A 345 g standing figure needs something under each foot that keeps it from sliding on a shelf that slopes by 10 degrees, and that hides the two screws in its sole. The sole's flat underside lies 0.3 mm above the floor and can be recessed; from the figure's axis it reaches 40.1 mm forward and 23.4 mm back, is 40.6 mm wide with an oval heel, and has its screw wells, 4.8 mm across, 12 mm to either side of the foot's middle and 8 mm forward. The figure tips most easily backwards, and 100,000 pieces are needed a year.

To hold on 10 degrees, the pad needs a friction of tan 10° = 0.18, which rubber gives easily. A flat shape in this number is cheapest cut from self-adhesive sheet on a steel-rule die, so there is no mould and no separate glue.

- The pad is 1 mm thick. In a recess 0.7 mm deep it stands 0.3 mm proud, so only rubber touches the shelf.
- It is 33 mm wide and 60.5 mm long. It ends 1.2 mm short of the heel, because the rear edge of the contact decides when the figure tips.
- The sides taper towards the heel to follow the oval and leave the sole a rim.
- Corners have a radius of 12 mm, which leaves no sharp tip to peel.
- At 33 mm wide it covers both screw wells.

The model, in FreeCAD:

```python
"""Foot pad."""

import FreeCAD as App
import Part
from FreeCAD import Vector

FOOT_PAD, FOOT_PAD_R, FOOT_PAD_T = [(16.5, -38.3), (16.5, 7), (7.2, 22.2)], 12, 1
both_sides = lambda half: [*half, *((-u, v) for u, v in reversed(half) if u)]
z0 = 0
z1 = FOOT_PAD_T

points = [Vector(u, v, z0) for u, v in both_sides(FOOT_PAD)]
outline = Part.makePolygon(points + points[:1])
solid = Part.Face(outline).extrude(Vector(0, 0, z1 - z0))

corners = [e for e in solid.Edges if abs(e.CenterOfMass.z - (z0 + z1) / 2) < 1e-6]
solid = solid.makeFillet(FOOT_PAD_R, corners)

result = solid
Part.show(result)
```
